Steel pallet stands rest on a robot's round aluminium platform and must not slip or scratch it. Four equal pieces cover its inner zone, between a 93 mm radius, where a camera opening ends, and 278 mm, where other pads begin. Eight countersunk screws with 18 mm heads lie on a 184 mm radius, 45 degrees apart. They must stay accessible, since some are changed for lifting eyes. Two 6 mm dowel seats on the same radius, 180 degrees apart and 22.5 degrees from the nearest screws, stay uncovered too. The pads may be 3 mm thick. The stands' own bars rest further out, 320 mm from the axis, but these four must bear 1,000 kg if a load is set on the middle. Oil and dust occur, and 3,200 pieces are needed a year.

Oil rules out natural rubber, so the pad is NBR, cut from 3 mm sheet on a steel-rule die and glued down. A flat outline with no fine detail is all that such a die needs.

Each pad is a quarter ring from 96 to 222 mm radius. Its straight sides are drawn back by 6.5 mm, which leaves 13 mm between neighbours. Two of these gaps lie over the dowel seats, so no pad needs an extra hole and all four are alike.

Two 21 mm holes, at 22.5 and 67.5 degrees, clear the screw heads by 1.5 mm all round. That is enough for a pad glued by hand. Corners are rounded to 8 mm, because sharp ones peel first.

One pad has about 29,000 mm², so 1,000 kg on four presses with 9,810 / 116,000 = 0.08 MPa, which is little for rubber.

CAD program (CadQuery, mm):

```python
"""Inner pad."""

import cadquery as cq

PAD_T = 3
INNER_PAD_R = (96, 222)
PAD_GAP = 13
PAD_HOLE = 21
RING_SCREW_R = 184
RING_SCREWS = 8

# a quarter of a ring, drawn back by half a gap on both sides
quarter = (
    cq.Workplane("XY", origin=(PAD_GAP / 2, PAD_GAP / 2, 0))
    .rect(INNER_PAD_R[1], INNER_PAD_R[1], centered=False)
    .extrude(PAD_T)
)

pad = (
    cq.Workplane("XY")
    .circle(INNER_PAD_R[1])
    .circle(INNER_PAD_R[0])
    .extrude(PAD_T)
    .intersect(quarter)
    .edges("|Z")
    .fillet(8)
)

pad = (
    pad.faces(">Z")
    .workplane(origin=(0, 0, 0))
    .polarArray(RING_SCREW_R, 22.5, 360 / RING_SCREWS, 2, fill=False)
    .hole(PAD_HOLE)  # they pass the heads of the plate's screws
)

result = pad
```
